We need the backbone of a motorised hand, 400 a year. Datum: x=0 at the wrist's front face, wrist axis at y=0, z=24.5, z out of the palm. The wrist offers a 36 mm register 2.2 deep, four M2 screws on a 28 mm circle at ±30 and ±150 degrees from y, and a 19 mm cable way. Finger brackets and drives, 12 mm wide, stand at z=12.5 on lines through (83,-34.2), (85.5,-15.6), (84,5.5) and (81.5,26.6), fanned -5.5, -1.5, 4.5 and 8 degrees; M2 pairs lie 7.5 and 51 mm behind, at ±3.6 and ±4.3. Drive gears dip to z=13.2. The thumb drive stands at z=17: dowel (15,-9.5), M3 screws (9.9,-9.5) and (14.5,-17), one more through the rear at y=-14, z=21.5. A board hangs at z=9.5 from (29.5,-6.4), (51.5,-21.9) and (51.5,11.8). The wrist's leads pass down to it at (13.4,2), the finger motors' plugs 20 mm behind each of the four points above. Covers fix at (60,-23.3), (60,13.9), (77,-24.4) and (77,15.6). A plate that holds the finger brackets down lies at z=22, with M2 screws at (75.5,-4.8) and (82.5,-4.8). Worst load: 98 N at a fingertip, x=162. Expect sweat.

98 N at 162 mm is 16 N m at the wrist, so the metal goes there. The neck is 7.1 mm thick and the deck ahead of it 3 mm; per millimetre of width the neck is (7.1/3)² = 5.6 times as strong in bending. It is milled from 7075-T6 and anodised against sweat. At 400 a year a casting would still need nearly every face machined.

A 5.5 mm heel wall rises from the neck and carries the 36 mm register. Its cable way is open at the top, so leads can be laid in. The wall's foot is rounded by 6 mm on one side and by 2.5 mm on the other, where the thumb drive stands close.

Each bracket and drive sits in a recess 1 mm deep and 12.1 mm wide, which keeps it square to its finger. The recess runs on as a pit under the gears, which would otherwise touch the deck. Ribs 3.5 mm high run between the drives into the neck. Three small bosses carry the board.

CAD program (build123d, mm):

```python
"""Chassis. The neck carries all five digits: 98 N on the middle finger's frame, at x=103, gives 200 MPa at its sharpest notch.
At the fingertip, x=162, the lever from the neck is 1.65 times as long: about 330 MPa, where 7075-T6 yields at some 500."""

import math
from build123d import *

WRIST_Z = 24.5
WRIST_PCD, WRIST_SCREWS, WRIST_BORE, FLANGE_HOLE = 28, (30, 150, 210, 330), 19, 4.7
PILOT_D = 36
PILOT_DEPTH = 2.2
FLOOR_Z, SEAT_Z, DECK_Z, RIB_Z = 10.5, 12.5, 13.5, 17
HEEL_WALL, HEEL_TOP, HEEL_BLENDS, NECK_END = 5.5, 35, {-1: 2.5, 1: 6}, 28  # radii at the wall's foot, on the thumb's side and on the other
CHASSIS = [(3, -17, 0), (HEEL_WALL, -17, 0), (HEEL_WALL + 1.6, -16, -1.6), (31, -26, 10), (42, -32.3, 5), (80.5, -36.2, 3), (85, -3, 3), (79, 30.5, 3),
           (45, 27.5, 5), (28, 20.3, 10), (HEEL_WALL + 1.6, 15.4, -1.6), (HEEL_WALL, 17, 0), (3, 17, 0)]
PILOT_END = HEEL_WALL + 0.6
NECK_Z, NECK_PAD = 9.9, [(-PILOT_DEPTH, -10.4, 0), (HEEL_WALL, -13, -2.6), (9, -15.3, 0), (18, -24.5, 0), (26.5, -29.3, 0), (29.5, -11.9, -3), (29.5, -6.4, 2.4),
                         (29.5, -0.9, -3), (26.5, 26.5, 0), (18, 23, 0), (9, 14.6, 0), (HEEL_WALL, 13, -2.6), (-PILOT_DEPTH, 10.4, 0)]  # deepens the neck
WIRE_SLOT = (13.4, 2, 9, 13)  # middle and size; its ends are fully round
LEAD_SLOT = (-20, 9, 7)
GEAR_PIT = (-4.5, 7)  # room under the motor's gear: end, from the housing, and width
SHELL_POSTS = [(60, -23.3), (60, 13.9)]
COVER_POSTS = [(77, -24.4), (77, 15.6)]
MIDDLE_RIB, RIB_ROOM, RIB_CORNER, RIB_BOSS_R = (60, -5.5), 0.2, 2.1, 2.8
PLATE_Z = 22
PLATE_POSTS = [(75.5, -4.8), (82.5, -4.8)]
BOARD_Z = 9.5
BOARD_HOLES = [(29.5, -6.4), (51.5, -21.9), (51.5, 11.8)]
BOARD_HOLE_DEPTH = 4.6
BOND = 0.02
FINGERS = {"index": (83, -34.2, -5.5, "medium", "long"), "middle": (85.5, -15.6, -1.5, "long", "long"),
           "ring": (84, 5.5, 4.5, "medium", "long"), "little": (81.5, 26.6, 8, "short", "short")}
KNUCKLE_Z = 21.5
ROD_Z = 31
CRANK = (7.5, ROD_Z - KNUCKLE_Z)
TAIL_X = (-14, -4.6)
SEAT_W = 12
BRACKET_SCREWS = [(-7.5, -3.6), (-7.5, 3.6)]
DRIVE_X = -59.5  # from the knuckle
HOUSING_BLOCK = 19
HOUSING_L = 36
HOUSING_SCREWS = [(8.5, 4.3), (8.5, -4.3)]
TURN_AT = (11.5, -27, 44.5)
BRACKET_FEET = [(-1.6, 17.5), (3, 10)]
HEEL_SCREW = (13, -23)
HEEL_SCREW_X = 1
FOOT_CLEARANCE, HEEL_SINK = 3.2, 5.8
FOOT_PIN = (3.5, 17.5)
FOOT_PIN_D = 3


def polar(r, degrees):
    return r * math.cos(math.radians(degrees)), r * math.sin(math.radians(degrees))


def polygon(*points):
    return Face(Wire.make_polygon([Vector(*p) for p in points]))


def belt(*wheels):
    """The face inside a belt laid anticlockwise round wheels (x, y, radius): 0 is a corner, a negative radius a hollow."""
    pairs = list(zip(wheels, wheels[1:] + wheels[:1]))
    ways = [math.degrees(math.atan2(b[1] - a[1], b[0] - a[0]) - math.acos((a[2] - b[2]) / math.dist(a[:2], b[:2]))) for a, b in pairs]
    on = lambda wheel, way: Vector(*wheel[:2]) + Vector(*polar(wheel[2], way))
    edges = []
    for (a, b), before, way in zip(pairs, ways[-1:] + ways, ways):
        wrap = (way - before) % 360 if a[2] > 0 else -((before - way) % 360)
        if a[2]:
            edges.append(Edge.make_three_point_arc(on(a, before), on(a, before + wrap / 2), on(a, way)))
        edges.append(Edge.make_line(on(a, way), on(b, way)))
    return Face(Wire(edges))


def block(x, y, z):
    """The box between three pairs of coordinates."""
    return Solid.make_box(x[1] - x[0], y[1] - y[0], z[1] - z[0], Plane((x[0], y[0], z[0])))


def on_wrist(radius, degrees, x):
    """A place at an angle from +y toward +z round the wrist's axis, with z pointing to the elbow."""
    return Pos(x, *polar(radius, degrees)) * BACKWARD


def plan(at, x, y):
    """Where a point of a finger's frame lies in the palm."""
    return tuple((at * Pos(x, y)).position)[:2]


def seat_screws():
    return [plan(at, *p) for at in KNUCKLES for p in BRACKET_SCREWS + [(DRIVE_X + x, y) for x, y in HOUSING_SCREWS]]


def under_thumb(points):
    """Where points of the thumb bracket's foot lie in the palm."""
    return [(TURN_AT[0] + x, TURN_AT[1] + y) for x, y in points]


def heel_screw(x):
    """A place on the axis of the screw that ties the thumb bracket to the heel wall."""
    return Pos(x, TURN_AT[1] + HEEL_SCREW[0], TURN_AT[2] + HEEL_SCREW[1]) * BACKWARD


def heel_blend(side, r):
    """Rounds the heel wall into the neck on one side of the cable way."""
    with BuildPart() as piece:
        extrude(Pos(0, 0, RIB_Z) * belt(*CHASSIS), r)
        add(block((HEEL_WALL, HEEL_WALL + r), sorted((0, side * PILOT_D)), (RIB_Z, HEEL_TOP)), mode=Mode.INTERSECT)
        with Locations(*across((HEEL_WALL + r, RIB_Z + r))):
            Cylinder(r, 2 * PILOT_D, mode=Mode.SUBTRACT)
        with Locations(WRIST * ALONG):
            Cylinder(WRIST_BORE / 2, PILOT_D, mode=Mode.SUBTRACT)
    return piece.part


def across(*points):
    """Places for cross holes at points (x, z)."""
    return [Pos(x, 0, z) * ACROSS for x, z in points]


DOWN, ALONG, BACKWARD, ACROSS = Rot(180, 0, 0), Rot(0, 90, 0), Rot(0, -90, 0), Rot(-90, 0, 0)  # turn +z to -z, +x, -x, +y
WRIST = Pos(0, 0, WRIST_Z)
KNUCKLES = [Pos(x, y, KNUCKLE_Z) * Rot(0, 0, fan) for x, y, fan, _, _ in FINGERS.values()]
DRIVES = [at * Pos(DRIVE_X, 0, CRANK[1]) for at in KNUCKLES]

blends = [heel_blend(side, r) for side, r in HEEL_BLENDS.items()]
with BuildPart() as piece:
    extrude(Pos(0, 0, FLOOR_Z) * belt(*CHASSIS), RIB_Z - FLOOR_Z)
    add(block((NECK_END, 100), (-50, 50), (DECK_Z, 20)), mode=Mode.SUBTRACT)
    for at in [*DRIVES, DRIVES[0] * Pos(0, -SEAT_W / 2), DRIVES[3] * Pos(0, 0.65 * SEAT_W)]:  # bays of the drives in the thick neck; the outer two are open at the side
        with BuildSketch(Plane(at).offset(DECK_Z - ROD_Z)):
            with Locations((GEAR_PIT[0], 0)):
                RectangleRounded(HOUSING_L, SEAT_W + 2 * RIB_ROOM, RIB_CORNER, align=(Align.MIN, Align.CENTER))
        extrude(amount=RIB_Z - DECK_Z, mode=Mode.SUBTRACT)
    with BuildSketch(Plane.XY.offset(DECK_Z)):  # ribs between the drives, and posts for the covers
        for post, front in zip(SHELL_POSTS + [MIDDLE_RIB], COVER_POSTS + PLATE_POSTS[:1]):
            add(belt((*front, 1.8), (*(1.7 * p - 0.7 * f for p, f in zip(post, front)), 1.8)))
        for near, far in zip(DRIVES, DRIVES[1:]):  # they run on between the housings into the neck
            side, front = SEAT_W / 2 + RIB_ROOM, HOUSING_BLOCK + 6
            add(polygon(plan(near, 0, side), plan(near, front, side), plan(far, front, -side), plan(far, 0, -side)))
        with Locations(*SHELL_POSTS):
            Circle(RIB_BOSS_R)
    extrude(amount=RIB_Z - DECK_Z)
    extrude(Pos(0, 0, DECK_Z) * belt(*[(*p, 2.2) for p in PLATE_POSTS]), PLATE_Z - DECK_Z)
    add(block((-5, HEEL_WALL), (-30, 30), (0, 40)), mode=Mode.SUBTRACT)
    add(blends)
    extrude(Pos(0, 0, NECK_Z) * belt(*NECK_PAD), FLOOR_Z - NECK_Z)
    with BuildSketch(Plane.YZ.offset(-PILOT_DEPTH)):  # heel wall: pilots in the wrist flange
        with Locations((0, WRIST_Z)):
            Circle(PILOT_D / 2 - 0.03)
        with Locations((0, (FLOOR_Z + HEEL_TOP) / 2)):
            Rectangle(PILOT_D, HEEL_TOP - FLOOR_Z, mode=Mode.INTERSECT)
        SlotCenterPoint((0, HEEL_TOP), (0, WRIST_Z), WRIST_BORE, mode=Mode.SUBTRACT)
    extrude(amount=PILOT_DEPTH + HEEL_WALL)
    with BuildSketch(Plane.YZ):  # the pilot runs out into the neck's lower corners
        with Locations((0, WRIST_Z)):
            Rectangle(2 * PILOT_D, 2 * (WRIST_Z - FLOOR_Z))
            Circle(PILOT_D / 2 - 0.03, mode=Mode.SUBTRACT)
    extrude(amount=PILOT_END, mode=Mode.SUBTRACT)
    for at in KNUCKLES:
        with BuildSketch(Plane(at).offset(SEAT_Z - KNUCKLE_Z)):  # seats of housing and bracket; a finger slides out to the front
            for x0, x1 in ((DRIVE_X, DRIVE_X + HOUSING_BLOCK), (TAIL_X[0], 10)):
                with Locations(((x0 + x1) / 2, 0)):
                    Rectangle(x1 - x0 + 0.1, SEAT_W - 2)
                    with GridLocations(0, SEAT_W - 2.1, 1, 2):
                        SlotCenterToCenter(x1 - x0 + 0.1, 2.2)
            with Locations((DRIVE_X, 0)):
                RectangleRounded(-2 * GEAR_PIT[0], GEAR_PIT[1], RIB_CORNER)
        extrude(amount=DECK_Z - SEAT_Z, mode=Mode.SUBTRACT)
        with BuildSketch(Plane(at)):  # the motor's plug passes here
            with Locations((LEAD_SLOT[0], 0)):
                SlotOverall(*LEAD_SLOT[1:])
        extrude(amount=FLOOR_Z - KNUCKLE_Z, mode=Mode.SUBTRACT)
    with BuildSketch(Plane.XY.offset(NECK_Z)):
        with Locations(WIRE_SLOT[:2]):
            SlotOverall(WIRE_SLOT[3], WIRE_SLOT[2], 90)
    extrude(amount=10, mode=Mode.SUBTRACT)
    with Locations(*[(*p, BOARD_Z) for p in BOARD_HOLES]):
        Cylinder(2.2, FLOOR_Z - BOARD_Z, align=(Align.CENTER, Align.CENTER, Align.MIN))
        Hole(1, BOARD_HOLE_DEPTH)
    with Locations(*COVER_POSTS):
        Hole(1)
    with Locations(*[(*p, PLATE_Z) for p in PLATE_POSTS]):
        Hole(1, 5)
    with Locations(*SHELL_POSTS):
        Hole(1.1)
    with Locations(*under_thumb([FOOT_PIN])):
        Hole((FOOT_PIN_D + BOND) / 2)
    with Locations(*under_thumb(BRACKET_FEET)):
        Hole(FOOT_CLEARANCE / 2)
    with Locations(heel_screw(-PILOT_DEPTH)):
        CounterBoreHole(FOOT_CLEARANCE / 2, HEEL_SINK / 2, PILOT_DEPTH + HEEL_SCREW_X, PILOT_DEPTH + HEEL_WALL)
    with Locations(*[Pos(*p, FLOOR_Z) * DOWN for p in seat_screws()]):
        CounterSinkHole(1.1, 2.24, 8, 90)
    with Locations(*[WRIST * on_wrist(WRIST_PCD / 2, a, 0) for a in WRIST_SCREWS]):
        Hole(1, FLANGE_HOLE)

result = piece.part
```
